At the tip of a robot arm, one elastic piece must carry the tool flange and let strain gauges read its load. Datum: the piece's lower face and centre.

- Outer support: a ledge from 64 mm diameter outwards in a 77 mm bore; six M3 on a 70 mm circle, from 30°; a 3 mm pin at radius 35, 0°.
- Tool flange: a 36 mm seat at the same height, with a 9.95 mm pilot 2.5 mm high; six M4 on a 24 mm circle, from 30°; a 4 mm pin at radius 14, 0°. Elsewhere the flange stays 1 mm or more below.
- Circuit board above: three M3 spacers at radius 34, at 60°, 180° and 300°.
- Silicon gauges, 6 mm long, folded over a top edge at radius 24, at the same three angles.

It must read 100 N in any direction, carry 12.5 kg, and survive 54 N m from the wrist drives about any axis.

Three spokes join a 36 mm hub to a rim, one under each gauge. The blank is turned and the windows are milled, all in one piece of 7075-T6, because a screwed joint inside the measuring path would slip and spoil the zero.

The spokes are 7 × 7 mm over a 13.5 mm span. Tilting is the worst case: 54 N m puts 54 / (1.5 × 0.0248) = 1450 N on one spoke, and 1450 × 6.75 / 57 gives about 170 MPa, a third of the yield strength. An axial 100 N gives only 1.7 MPa near the gauge's ends, which silicon gauges can read.

Fillets of 3.5 mm ease the spoke roots and still leave 6.8 mm of straight side for the 6 mm gauge. The rim is 76.95 mm across for a close fit in its bore, and the hub has a 10 mm pilot hole. Pin holes have 0.1 mm of play, so the piece drops on and lifts off.

The model, in CadQuery:

```python
"""Force sensor flexure. Three spokes carry the tool's load from the hub to the rim; gauges read their strain."""

import math
import cadquery as cq

SLIP = 0.05
LEAD = 0.5
EDGE = 0.3
CLEARANCE = {2: 2.4, 2.5: 2.9, 3: 3.4, 4: 4.5, 5: 5.5}
TOOL_D = 90
TOOL_ROOM = 77
FLEXURE_T = 7
FLEXURE_HUB = 36
FLEXURE_RIM = 63
SPOKE = 7
SPOKES = (60, 180, 300)
FLEXURE_FILLET = 3.5
FLEXURE_PILOT = 10
HUB_SCREW_R = 12
RIM_SCREW_R = 35
HUB_PIN = (4, 14)
RIM_PIN = (3, RIM_SCREW_R)
SENSOR_PIN_PLAY = 0.1


def polar(r, degrees):
    return (r * math.cos(math.radians(degrees)), r * math.sin(math.radians(degrees)))


def flexure_windows():
    windows = cq.Workplane("XY").circle(FLEXURE_RIM / 2).circle(FLEXURE_HUB / 2).extrude(FLEXURE_T)
    spoke = cq.Workplane("XY").box(TOOL_D, SPOKE, FLEXURE_T, centered=(False, True, False))
    for a in SPOKES:
        windows = windows.cut(spoke.rotate((0, 0, 0), (0, 0, 1), a))
    return windows.edges("|Z").filter(lambda e: abs(e.Center().y) > 0.01).fillet(FLEXURE_FILLET)


def flexure_blank():
    return (
        cq.Workplane("XY")
        .circle((TOOL_ROOM - SLIP) / 2)
        .circle(FLEXURE_PILOT / 2)
        .extrude(FLEXURE_T)
        .faces("<Z")
        .edges()
        .chamfer(LEAD)
        .faces(">Z")
        .edges(cq.selectors.RadiusNthSelector(-1))
        .chamfer(EDGE)
    )


flexure = flexure_blank().cut(flexure_windows())
for r, m in ((HUB_SCREW_R, 4), (RIM_SCREW_R, 3)):
    flexure = flexure.faces(">Z").workplane(origin=(0, 0, 0)).polarArray(r, 30, 360, 6).hole(CLEARANCE[m])
flexure = (
    flexure.faces(">Z")
    .workplane(origin=(0, 0, 0))
    .pushPoints([polar(RIM_SCREW_R - 1, a) for a in SPOKES])
    .hole(2 * 1.5)
)
for d, r in (HUB_PIN, RIM_PIN):
    flexure = flexure.faces(">Z").workplane(origin=(0, 0, 0)).pushPoints([(r, 0)]).hole(d + SENSOR_PIN_PLAY)

result = flexure
```
